A vacuum cup hangs on this rod, which slides and turns in a fixed brass sleeve and carries the air. Heights count upwards from the top face of the cup's coupling.

- Coupling: M10x1, tapped 16 deep, tightened to 12 N m.
- Sleeve: bore 10 H7, from 114 to 151 with the cup fully out. It slides down 75. A spigot 2 long below it, 10.2 inside and 11.6 outside, must then meet a stop on the rod.
- Top cap: M8x1 stud, 11 long, seating on the rod's end at 151.
- A spring of 12 mm bore surrounds the rod below the sleeve and needs centring at its foot.
- Air passage: at least 4 mm.
- Loads: 2,400 N of pull or on the stop; 145 N sideways, 34 below the datum.
- Dusty, greased running. 1,500 a year.

The air passage suggests tube: C45 precision tube, 12 outside with a 4 mm bore, so no long hole is drilled. It is turned, threaded, ground and hard chromed.

The shank is ground to 9.94, and chrome brings it to about 9.96 in the 10 mm bore. Sideways, 145 N × 148 mm = 21.5 N m on 94 mm³ gives 229 MPa. Cold-drawn C45 yields above 500.

The lowest 37 mm stay thicker, at 11.6. This foot centres the spring, and its top edge is the stop: 114 − 75 − 2 = 37. The spigot lands there on 19 mm², about 130 MPa at 2,400 N. A 2 mm undercut above it lets the grinding wheel run out.

The M10x1 stud is 13 long, with a rounded relief at its shoulder. At the top, M8x1 leaves a wall of 0.97. Its 27.3 mm² bear 88 MPa under the full pull.

The model, in FreeCAD:

```python
"""Long rod."""

import math

import FreeCAD as App
import Part
from FreeCAD import Vector


class M8_FINE:  # ISO 261
    d = 8
    pitch = 1
    drill = 7


class M10_FINE:  # ISO 261
    d = 10
    pitch = 1
    drill = 9


TAP_LEAD = 2.5  # pitches that a tap runs past the full thread
CHIP_ROOM = 1.5  # pitches drilled past the tap in a blind hole
MOUTH = 0.4  # chamfer at a tapped or sealing mouth
STEM_MOUTH = 0.1  # countersink of the stem's own threads, which leaves a face for the shoulder
EDGE = 0.3  # broken edge
DRILL_POINT = 118  # degrees


class LARGE_ADAPTER:
    inner = M10_FINE


STUD_EXTRA = 3  # a stud is this much longer than thick, and so engages one diameter
TIP_CHAMFER = 0.7
RELIEF_DEPTH = 0.7
RELIEF_WIDTH = 2.5
RELIEF_RADIUS = 0.8
RELIEF_ANGLE = 30  # degrees
RELIEF_RAMP = RELIEF_DEPTH / math.tan(math.radians(RELIEF_ANGLE))
SLEEVE_LENGTH = 37
SLEEVE_BORE = 10  # reamed H7
GUIDE_D = 11.6  # of the sleeve's spigot and the rod's foot, which centre the spring's two ends and meet at the end of the stroke
SPIGOT_LENGTH = 2
ROD_BORE = 4
ROD_PLAY = 0.06  # running fit in the sleeve, of which the chrome takes 0.02
ROD_D = SLEEVE_BORE - ROD_PLAY
FOOT_EDGE = 0.1


class UNDERCUT:  # run-out of the ground shank, after DIN 509-E
    d = 9.5
    width = 2
    ramp = 0.8
    radius = 0.4


CAP_THREAD = M8_FINE


class LONG_SPRING:
    fitted = 114


class LARGE:
    adapter = LARGE_ADAPTER
    spring = LONG_SPRING
    stroke = 75


def rod_length(cup):
    """From the shoulder on the adapter to the end under the cap."""
    return cup.spring.fitted + SLEEVE_LENGTH


def foot_length(cup):
    """The thick part of the rod, on which the sleeve's spigot lands."""
    return cup.spring.fitted - SPIGOT_LENGTH - cup.stroke


def stud_length(thread):
    return thread.d + STUD_EXTRA


def tap_depth(thread, full):
    """Of the tap's tip, for that depth of full thread."""
    return round(full + TAP_LEAD * thread.pitch, 1)


def drill_depth(thread, full):
    return math.ceil(tap_depth(thread, full) + CHIP_ROOM * thread.pitch)


def drill_point(d):
    return d / 2 / math.tan(math.radians(DRILL_POINT / 2))


def half_section(*corners):
    """A closed outline of (radius, z) corners, to be revolved about z; a third number rounds that corner."""
    points = [Vector(corner[0], 0, corner[1]) for corner in corners]
    count = len(points)
    bends = []
    for i, corner in enumerate(corners):
        point = points[i]
        if len(corner) < 3:
            bends.append([point])
            continue
        blend = corner[2]
        back = (points[i - 1] - point).normalize()
        ahead = (points[(i + 1) % count] - point).normalize()
        half_angle = back.getAngle(ahead) / 2
        inward = (back + ahead).normalize()
        setback = blend / math.tan(half_angle)
        bends.append([point + back * setback,
                      point + inward * (blend / math.sin(half_angle) - blend),
                      point + ahead * setback])

    edges = []
    for i, bend in enumerate(bends):
        if len(bend) == 3:
            edges.append(Part.Arc(*bend).toShape())
        edges.append(Part.LineSegment(bend[-1], bends[(i + 1) % count][0]).toShape())
    return Part.Face(Part.Wire(edges))


def other_end(corners, length):
    return [(radius, length - z) for radius, z in reversed(corners)]


def stud_outline(thread):
    """A hollow stud that hangs under z = 0: bore, tip, thread and relief."""
    r, bore, length = thread.d / 2, ROD_BORE / 2, stud_length(thread)
    return [(bore, MOUTH - length), (bore + MOUTH, -length), (r - TIP_CHAMFER, -length), (r, TIP_CHAMFER - length), (r, -RELIEF_WIDTH),
            (r - RELIEF_DEPTH, RELIEF_RAMP - RELIEF_WIDTH, RELIEF_RADIUS), (r - RELIEF_DEPTH, 0, RELIEF_RADIUS)]


def blind_thread(thread, top, full, mouth):
    """The half section of a hole that is drilled, countersunk and tapped down from z = top."""
    r, core = thread.d / 2, thread.drill / 2
    tapped, drilled = top - tap_depth(thread, full), top - drill_depth(thread, full)
    return half_section((0, top), (r + mouth, top), (r, top - mouth), (r, tapped), (core, tapped), (core, drilled), (0, drilled - drill_point(thread.drill)))


cup = LARGE

length, stop = rod_length(cup), foot_length(cup)
guide, shank, undercut = GUIDE_D / 2, ROD_D / 2, UNDERCUT.d / 2
foot = [(guide - FOOT_EDGE, 0), (guide, FOOT_EDGE)]
run_out = [(undercut, stop, UNDERCUT.radius), (undercut, stop + UNDERCUT.width - UNDERCUT.ramp), (shank, stop + UNDERCUT.width)]

# stud, foot with the stop shoulder, run-out and shank
section = half_section(*stud_outline(cup.adapter.inner), *foot, *other_end(foot, stop), *run_out,
                       (shank, length - EDGE), (shank - EDGE, length), (ROD_BORE / 2, length))
part = section.revolve(Vector(0, 0, 0), Vector(0, 0, 1), 360)

# thread for the cap
hole = blind_thread(CAP_THREAD, length, stud_length(CAP_THREAD), STEM_MOUTH)
part = part.cut(hole.revolve(Vector(0, 0, 0), Vector(0, 0, 1), 360))

result = part
Part.show(result)
```
